An air cylinder lies 60 mm above the deck of a filling machine, held by an upright at each end. This is the upright at the rod end.

Datum: the cylinder's axis and its front mounting face; "right" as seen looking forward from behind the cylinder is negative, "left" positive.

- Cylinder: 62 mm square, collar 38 mm across and 15 mm long, four M6 threads 10 mm deep on a 48 mm square.
- Deck: 60 mm below the axis, with M6 screws from below at ±24 mm.
- A 12 mm adjusting screw runs parallel at +44 mm, 33 mm below the axis, in a plain bush 14 mm outside and 15 mm long.
- A scale strip lies against a face at +56 mm, with an M4 screw at axis height.
- Load: 1,178 N along the axis. Assume that this upright takes it alone.
- Free length ahead of the mounting face: 60 mm.
- Wiped with damp cloths. 500 a year.

One flat block can carry all four interfaces, so I mill it from 6061-T6 and anodise it. It is 100 mm wide, 94 mm high and 14 mm thick.

The thickness comes from the deck screws. M6 threads run up into the lower edge, 16 mm deep, and leave 4 mm of metal on each side. Taken alone, the push gives 1,178 N x 60 mm = 71 Nm at the foot, and 71,000 / (100 x 14² / 6) = 22 MPa, far below yield.

The plate is not symmetrical. It runs to −44 mm on one side but to +56 mm on the other, where it leaves 5 mm of wall outside the bush and meets the scale.

The 38.3 mm hole fits round the cylinder's collar. Counterbores 11 mm wide and 6.5 mm deep sink the cylinder screws, so 16 mm screws reach 8.5 mm into the cap's 10 mm threads.

CAD program (CadQuery, mm):

```python
"""Front plate."""

import cadquery as cq

PITCH = {3: 0.5, 4: 0.7, 5: 0.8, 6: 1, 8: 1.25, 10: 1.5, 12: 1.75}
CLEAR = {3: 3.4, 4: 4.5, 5: 5.5, 6: 6.6, 8: 9, 10: 11}
CENTRE_H = 60  # piston axis over the deck
PLATE_T, PLATE_NEAR, PLATE_FAR, PLATE_TOP = 14, -44, 56, 34
FEET = (-24, 24)  # deck screws
DRIVE_SCREWS = 48
DRIVE_COLLAR = 38
FOOT_THREAD, SINK_D, SINK_DEPTH, COLLAR_SEAT = 16, 11, 6.5, DRIVE_COLLAR + 0.3
LEAD_AT = (44, -33)
LEAD_BUSH = 14
SCALE_THREAD = 10


def core_depth(d, depth):
    return depth + 1.6 * PITCH[d]


def tapped(body, face, points, d, depth):
    """A blind thread, down from the face, with its core hole."""
    return (
        body.copyWorkplane(face)
        .pushPoints(points)
        .cboreHole(d - PITCH[d], d, depth, core_depth(d, depth))
    )


plate = (
    cq.Workplane("XY", origin=(PLATE_NEAR, -CENTRE_H, 0))
    .box(PLATE_FAR - PLATE_NEAR, CENTRE_H + PLATE_TOP, PLATE_T, centered=False)
    .copyWorkplane(cq.Workplane("XY", origin=(0, 0, PLATE_T)))
    .pushPoints([(0, 0)])
    .hole(COLLAR_SEAT)
    .rarray(DRIVE_SCREWS, DRIVE_SCREWS, 2, 2)
    .cboreHole(CLEAR[6], SINK_D, SINK_DEPTH)
    .pushPoints([LEAD_AT])
    .hole(LEAD_BUSH)
)

underside = cq.Workplane("XZ", origin=(0, -CENTRE_H, PLATE_T / 2))
plate = tapped(plate, underside, [(x, 0) for x in FEET], 6, FOOT_THREAD)

far_side = cq.Workplane("YZ", origin=(PLATE_FAR, 0, PLATE_T / 2))
plate = tapped(plate, far_side, [(0, 0)], 4, SCALE_THREAD)

result = plate
```
